Loose interleaf for a box in which up to nine 150 mm wafers lie flat on one another. One goes between each two wafers, and spare ones lie on top.

- Pocket: 152.4 mm square with upright foam walls. The sheet drops in by hand and is located by the walls alone.
- Wafers are 0.675 mm thick. Each is carried over its back by the sheet below, wherever both have slid in the pocket, give or take 2 mm at the edge.
- Nine wafers and eight sheets must end below the edge of the walls, 40.4 mm above the pocket floor, even if every sheet is 0.2 mm too thick.
- Users lift it with tweezers and must not touch the wafer on top of it.
- The load on the lowest sheet is under 13 N, spread over a wafer.
- Surface resistance 10^4 to 10^11 ohms on both faces; no adhesive, no crumbs; -20 to 60 °C.
- 80,000 a year.

Thickness comes from the headroom. Nine wafers take 6.1 mm of the 40.4 mm, which leaves 34.3 mm for eight sheets, or 4.29 mm each. At 4 mm nominal and 4.2 mm worst, the stack ends at 39.7 mm and stays inside.

The sheet is 151 mm square, with 0.7 mm a side to the walls. A die-cut edge may be 0.5 mm out, so it still drops in. If sheet and wafer slide to opposite walls, the wafer overhangs by 1.4 mm, within the 2 mm allowed.

I keep it square rather than round, because each corner then shows about 30 mm beyond the wafer, and that is where the tweezers grip.

Closed-cell conductive polyethylene foam sheds little and connects the wafers on both faces. At 80,000 a year a steel-rule die pays, and it needs only a plain outline with 0.5 mm corners. The stock has no tape.

The part in FreeCAD (millimetres):

```python
"""Separator sheet."""

import FreeCAD as App
import Part
from FreeCAD import Vector

SHEET = 151
SHEET_T = 4
DIE_R = 0.5
length = SHEET
width = SHEET
thickness = SHEET_T

blank = Part.makeBox(length, width, thickness, Vector(-length / 2, -width / 2, 0))
corners = [
    e for e in blank.Edges
    if e.BoundBox.ZLength > thickness / 2
]
result = blank.makeFillet(DIE_R, corners)
Part.show(result)
```
